We need a plain pivot pin for the folding roof of an outdoor charging dock, four per dock, 200,000 a year.

It passes through a moulded block, 35.2 to 35.4 mm wide at the pins, with 5.2 mm holes. Two pins only tie the block to a steel arm. The other two are the roof's hinge: a steel channel, its 2 mm flanges centred 10.5 mm to each side of the middle, turns on the pin between cheeks whose middles are 15.8 mm out.

A hand on the roof's edge pulls the channel up against the pin with about 880 N in all. The roof is opened by hand perhaps once a week. The pin goes in from outside and is kept by a standard 4 mm E-clip, 0.7 mm thick. It must come out again without damage, and stand rain.

Bending decides the diameter, not shear. Each flange pulls with 440 N at 5.3 mm from the cheek, and 440 × 5.3 / 12.3 mm³ gives 190 MPa in a 5 mm pin. Drawn low-carbon wire holds that.

At 200,000 a year the pin is headed from C10C wire in one blow, without chips. The head is 9 mm across and 1.8 mm thick, so it cannot pull into the 5.2 mm hole. The clip's groove is rolled, 4 mm across and 0.75 mm wide, and starts 35.8 mm under the head. That leaves 0.4 to 0.6 mm of end play over the block. The pin runs on about 2 mm past the clip to back up the groove, and its tip is chamfered by 0.5 mm to find the holes. A black zinc-flake coat protects it from rust.

The part in CadQuery (millimetres):

```python
"""Hinge pin."""

import cadquery as cq

WALL = 2.5  # mouldings
ARM_W = 30
PIN_D, PIN_HEAD, PIN_GROOVE, CLIP_T, PIN_TIP = 5, (9, 1.8), 4, 0.7, 2


def turned(profile):
    """A profile (r, z) revolved about z."""
    return cq.Workplane("XZ").polyline(profile).close().revolve(360, (0, 0, 0), (0, 1, 0))


def pin_profile(grip):
    """A headed pin with a rolled groove for an E-clip; z = 0 lies under the head."""
    (head, high), r, groove, end = PIN_HEAD, PIN_D / 2, grip + CLIP_T + 0.05, grip + CLIP_T + PIN_TIP
    return [(0, -end), (r - 0.5, -end), (r, 0.5 - end), (r, -groove), (PIN_GROOVE / 2, -groove), (PIN_GROOVE / 2, -grip), (r, -grip), (r, 0),
            (head / 2, 0), (head / 2, high - 0.4), (head / 2 - 0.4, high), (0, high)]


HINGE_GRIP = ARM_W + 2 * WALL + 0.8

result = turned(pin_profile(HINGE_GRIP))
```
